This is the rotor shaft of a steering motor that sits on top of a hollow gearbox. Zero is the gearbox's input face; heights go up.

- Gearbox input: 52 mm bore below zero, four M4 threads on a 61 mm circle
- Motor rotor: plain ring, bore 72 mm, from 12 to 37
- Ball bearing 50 × 65 × 7 mm, from 51 to 58
- Brake hub: bore 45 mm, from 62 to 82, with a 6 × 6 × 16 mm key centred at 73
- Code ring: bore 43 mm, from 92 to 100; another ring, on the tube, starts at 103

A 32 mm cable tube stands in the middle and must not be touched. The motor gives 4.3 N m, 12 at peak, at 1,200 rpm; the brake holds 5 N m. Everything is fitted from above. We need 80 a year.

Everything comes on from above, so the diameters fall step by step: an 80 mm collar under the rotor, then 72, 53, 50, 45 and 43 mm. Each ring passes the smaller seats on its way down.

A 35 mm bore leaves 1.5 mm round the cable tube. The tightest spot is under the brake's keyway, where only 1.5 mm of wall remains. The brake puts just 5 N m through it, so I accept that.

Below zero, a 4 mm spigot centres the shaft in the gearbox. Four 4.5 mm holes run lengthwise through the rotor seat, so long M4 screws clamp the shaft from above. The rotor seat is 0.05 mm under size for a bonding film; the bearing seat has a light interference.

I start from solid 85 mm C45 bar. A hollow bar's own bore can lie a millimetre or more off centre, and neither the 1.5 mm wall nor the 1.5 mm gap can spare that. The shaft is turned, with its 35 mm bore drilled and then bored true to the seats, then drilled and keyed on the mill. It ends at 101, 2 mm short of the upper code ring.

The model, in CadQuery:

```python
"""Steering shaft. The gearbox's input face, zero in the brief, lies at z = 1433 here; z goes up."""

import cadquery as cq

CLEAR = {3: 3.4, 4: 4.5, 5: 5.5, 6: 6.6, 8: 9, 10: 11, 12: 13.5, 16: 17.5, 4.8: 5.5}
EDGE = 0.5  # lead-in of turned pieces
BOND = 0.05  # glue line on a diameter
ROTOR_FIT = 0.01
DRIVE_KEY = (6, 6, 16)
BEARINGS = {"6004": (20, 42, 12), "6005": (25, 47, 12), "BS2-2207": (35, 72, 28), "61810": (50, 65, 7), "61836": (180, 225, 22)}
WAVE_IN_FACE = 1433
WAVE_IN_PCD = 61
WAVE_BORE = 52
STEER_ROTOR_BORE = 72
STEER_STACK = (1445, 1470)
STEER_BEARING_Z = 1484
STEER_BRAKE_Z = 1495
STEER_SHAFT_D = 45
STEER_SHAFT_BORE = 35
STEER_SHAFT_TOP = 1534
CODE_RING_BORE = 43
CODE_RING_Z = 1525
BRAKE_KEY_Z = 1506

seat = BEARINGS["61810"][0]
bottom = WAVE_IN_FACE - 4
brake_z = STEER_BRAKE_Z - 2
code_edge = 0.4  # smaller lead-in on the narrow code ring shoulder

# Radii of the steps, from the bottom up
bore = STEER_SHAFT_BORE / 2
spigot = (WAVE_BORE - 0.03) / 2
flange = (STEER_ROTOR_BORE + 8) / 2
rotor = (STEER_ROTOR_BORE - BOND) / 2
shoulder = (seat + 3) / 2
bearing = (seat + ROTOR_FIT) / 2
brake = (STEER_SHAFT_D - 0.05) / 2
code_ring = (CODE_RING_BORE - 0.05) / 2

section = [
    (bore + EDGE, bottom),
    (spigot - EDGE, bottom),
    (spigot, bottom + EDGE),
    (spigot, WAVE_IN_FACE),
    (flange - EDGE, WAVE_IN_FACE),
    (flange, WAVE_IN_FACE + EDGE),
    (flange, STEER_STACK[0] - EDGE),
    (flange - EDGE, STEER_STACK[0]),
    (rotor, STEER_STACK[0]),
    (rotor, STEER_STACK[1] - EDGE),
    (rotor - EDGE, STEER_STACK[1]),
    (shoulder, STEER_STACK[1]),
    (shoulder, STEER_BEARING_Z - EDGE),
    (shoulder - EDGE, STEER_BEARING_Z),
    (bearing, STEER_BEARING_Z),
    (bearing, brake_z - EDGE),
    (bearing - EDGE, brake_z),
    (brake, brake_z),
    (brake, CODE_RING_Z - code_edge),
    (brake - code_edge, CODE_RING_Z),
    (code_ring, CODE_RING_Z),
    (code_ring, STEER_SHAFT_TOP - EDGE),
    (code_ring - EDGE, STEER_SHAFT_TOP),
    (bore + EDGE, STEER_SHAFT_TOP),
    (bore, STEER_SHAFT_TOP - EDGE),
    (bore, bottom + EDGE),
]
shaft = cq.Workplane("XZ").polyline(section).close().revolve(360, (0, 0, 0), (0, 1, 0))

# Bolt circle into the gearbox's input
shaft = shaft.cut(
    cq.Workplane("XY", origin=(0, 0, WAVE_IN_FACE))
    .polarArray(WAVE_IN_PCD / 2, 0, 360, 4)
    .circle(CLEAR[4] / 2)
    .extrude(STEER_STACK[1] - WAVE_IN_FACE)
)

# A closed keyway, open toward +x
width, height, length = DRIVE_KEY
key_floor = STEER_SHAFT_D / 2 - 3.5
shaft = shaft.cut(
    cq.Workplane("YZ", origin=(key_floor, 0, BRAKE_KEY_Z))
    .slot2D(length, width, 90)
    .extrude(height)
)

result = shaft
```
